- Supports a cylinder pin closer to its load, on the outer face of a tilting carrier's lug.
- The lug is 20 mm steel plate, its end rounded at 32 mm radius about the pin. The pin is 25 mm in diameter and pressed in.
- Measured outward from the lug's face, the cylinder's eye starts at 6 mm and is centred at 16 mm. The eye is 46 mm in outside diameter and must swing freely. Its neck, which starts 29 mm from the pin's axis, is 24 mm wide and comes within 4 mm of the lug's face.
- The eye loads the overhanging pin with 27.6 kN.
- Both holes must end up exactly in line.
- 40 a year, for outdoor use.

Without a boss the pin overhangs by 16 mm from the lug's face to the middle of the eye. A ring 5 mm thick cuts this to 11 mm, and the pin's bending with it by about a third. It also lengthens the pin's seat from 20 to 25 mm. The remaining 1 mm keeps the eye free.

The outside diameter is 54 mm. That is wider than the 46 mm eye, so an eye that drifts inward meets a full flat face. It also leaves a 5 mm ledge on the lug's rounded end for a fillet weld, outside the eye's round end. The eye's neck sweeps over this weld, so the weld's legs must not exceed 4 mm. Below the neck it then stands 2 mm high, and the neck stays 3 mm off the lug even when the eye rests on the ring.

The ring is S355 like other weldable plate work, and laser-cut with its hole undersize. Hole and lug are reamed together after welding, which puts them in line for the press fit.

CAD program (OpenSCAD, mm):

```openscad
// Rod boss.

$fn = 96;

LUG_X = 266;
LUG_T = 20;
CYLINDER_X = 302;
EYE_D = 25;
JOURNAL_L = 22;
JOURNAL_X = CYLINDER_X - JOURNAL_L / 2;
ROD_BOSS_D = 54;

module washer(outer, bore, thickness) {
    linear_extrude(thickness)
        difference() {
            circle(d = outer);
            circle(d = bore);
        }
}

washer(ROD_BOSS_D, EYE_D, JOURNAL_X - LUG_X - LUG_T);
```
